The lid of our robot overlaps its body, so the lid's front wall stands 6 mm ahead of the body's. The hinges are flat, and their lower leaves need something to bear on. 600 pieces a year, please.

From the hinge pin's axis, at the middle of the hinge:
- The lower leaf is 40 mm wide and reaches 20 mm down. Two M5 screws pass it 12.5 mm below the axis, 25 mm apart, into threads in the body's thin front wall.
- The lid's lower edge is 3 mm above the axis.

Each hinge has 2.5 N m of friction, which tries to tip the leaf off the wall whenever the lid is moved. The place is in full view and gets wet.

The gap sets the thickness, so I take 6 mm 6061-T6 plate as rolled and only cut the outline by laser. It is tumbled and powder-coated, since it shows.

It is 42 mm wide, 1 mm beyond the leaf on each side, and 17 mm high with the screws at mid-height. It therefore reaches from 4 to 21 mm below the pin, covers the leaf's lower edge and stays 7 mm under the lid.

The height also gives the screws their lever. As the lid shuts, the leaf tips about the shim's upper edge, 8.5 mm from the screws. As it opens, the leaf tips about its own lower edge, which is only 7.5 mm from them: 2.5 N m over 7.5 mm is about 333 N, or 167 N for each screw. The holes are 6 mm, which leaves the M5 screws 0.5 mm of play all round.

The model, in CadQuery:

```python
"""Hinge shim. The origin lies on the body's wall, midway between the screws and 12.5 mm below the hinge pin's axis; y runs up, and z out from the wall."""

import cadquery as cq

BODY_Y = 351
TUB_LENGTH = 630
TUB_FRONT = BODY_Y - TUB_LENGTH / 2
LID_LENGTH = 642
LID_FRONT = BODY_Y - LID_LENGTH / 2
HINGE_SIZE = 40
HINGE_HOLES = 25
SHIM = TUB_FRONT - LID_FRONT


def make_hinge_shim():
    return (
        cq.Workplane("XY")
        .box(HINGE_SIZE + 2, 17, SHIM, centered=(True, True, False))
        .edges("|Z")
        .fillet(3)
        .faces(">Z")
        .workplane(origin=(0, 0, SHIM))
        .rarray(HINGE_HOLES, 1, 2, 1)
        .hole(6)
    )


result = make_hinge_shim()
```
